In a vortex mixer this part turns a motor's rotation into a 4.5 mm orbit and balances it at 2,800 rpm; heights are from the lower face of a fixed 12 x 21 x 5 mm support bearing on the motor's axis. The 4 mm shaft ends at 13.2, with a flat 1.5 mm off its axis over the last 4.5 mm, and gives 17 mN m; a second such bearing sits from 9 to 14, 2.25 mm off the axis, and carries a head, 15 g with this bearing, plus a third of a 65 g tube. A housing boss reaches 4.6, the head's rim comes down to 8.4, and fixed parts stand 22.8 mm from the axis; a push of 100 N must go into the support bearing and not the shaft, with 19 N sideways at 19.7, and 10,000 pieces are needed yearly.

The unbalance is (15 + 22) x 2.25 = 83 g mm, and it has to be met in the 3.8 mm between boss and head. A half disc of 21.5 mm radius and 2.4 mm thickness in steel of 6.8 g/cm³ gives 108 g mm. Less 24 for the crank pin and hub on the other side, 84 remain. It clears the boss by 0.8 mm and the head by 0.6 mm.

Journal, disc and pin are stacked steps, so the piece can be pressed in one direction and sintered, then ground on both bearing seats. The set screw's hole lies across that direction, so it is drilled and tapped M2.5 after sintering. The journal is 12.01 mm for a press fit, and its 14.2 mm shoulder rests on the inner ring, which takes the push. The pin is 11.98 mm, for bonding.

The wall between shaft bore and pin is down to 1.7 mm on one side. The set screw therefore enters from the thick side, at the height of the shaft's flat. It lies sunk in the pin, inside the upper bearing's bore, which covers it. Between its hole and the pin's end 1.35 mm is left, the thinnest wall of the piece.

The model, in OpenSCAD:

```openscad
// Eccentric. The set screw is sunk in the crank pin, where the bearing covers it.
// z = 0 lies 20.7 mm below the support bearing's lower face, which is at SUPPORT_Z.

$fn = 192;

HEIGHT = 42;
THROW = 2.25;
CARRIER_Z = 19.5;
LEDGE = 1.2;
SHAFT_D = 4;
BEARING_D = 12;
BEARING_W = 5;
SUPPORT_Z = CARRIER_Z + LEDGE;
BEARING_Z = 29.7;
CRANK_TOP = 34.2;
LEAD_IN = 0.3;
JOURNAL_D = BEARING_D + 0.01;
PIN_D = BEARING_D - 0.02;
WEIGHT_Z = 26.1;
WEIGHT_R = 21.5;
WEIGHT_T = 2.4;
WEIGHT_FILLET = 2;
HUB_D = 18;
SHOULDER_D = 14.2;
SET_D = 2.5;
SET_Z = 31.6;
eps = 0.1;


module half_disc() {
    intersection() {
        circle(WEIGHT_R);
        translate([-WEIGHT_R - eps, -WEIGHT_R - eps])
            square([WEIGHT_R + eps, 2 * (WEIGHT_R + eps)]);
    }
}

module weight() {
    r = WEIGHT_FILLET;
    translate([0, 0, WEIGHT_Z])
        linear_extrude(WEIGHT_T)
            // round the outer corners, then the inner ones beside the hub
            offset(r = -r) offset(delta = r)
                union() {
                    offset(r = r) offset(delta = -r) half_disc();
                    translate([THROW, 0]) circle(d = HUB_D);
                }
}

module journal() {
    journal = JOURNAL_D / 2;
    shoulder = SHOULDER_D / 2;
    collar = SUPPORT_Z + BEARING_W;
    rotate_extrude()
        polygon([
            [0, SUPPORT_Z],
            [journal - LEAD_IN, SUPPORT_Z],
            [journal, SUPPORT_Z + LEAD_IN],
            [journal, collar],
            [shoulder, collar],
            [shoulder + 0.1, WEIGHT_Z],
            [shoulder + 0.1, WEIGHT_Z + eps],
            [0, WEIGHT_Z + eps]
        ]);
}

module crank_pin() {
    pin = PIN_D / 2;
    shoulder = SHOULDER_D / 2;
    translate([THROW, 0, 0])
        rotate_extrude()
            polygon([
                [0, WEIGHT_Z + WEIGHT_T - eps],
                [shoulder, WEIGHT_Z + WEIGHT_T - eps],
                [shoulder, BEARING_Z],
                [pin, BEARING_Z],
                [pin, CRANK_TOP - LEAD_IN],
                [pin - LEAD_IN, CRANK_TOP],
                [0, CRANK_TOP]
            ]);
}

// The journal turns in the support bearing, which takes the push; the crank pin lies toward +x.
// The half disc balances the head with its bearing, and the third of a full tube that follows the head while a hand holds the tube's cap.
module eccentric_blank() {
    difference() {
        union() {
            weight();
            journal();
            crank_pin();
        }
        cylinder(d = SHAFT_D, h = HEIGHT);
    }
}

module eccentric() {
    difference() {
        eccentric_blank();
        // set screw
        translate([0, 0, SET_Z]) rotate([0, 90, 0]) cylinder(d = SET_D, h = HUB_D);
    }
}

eccentric();
```
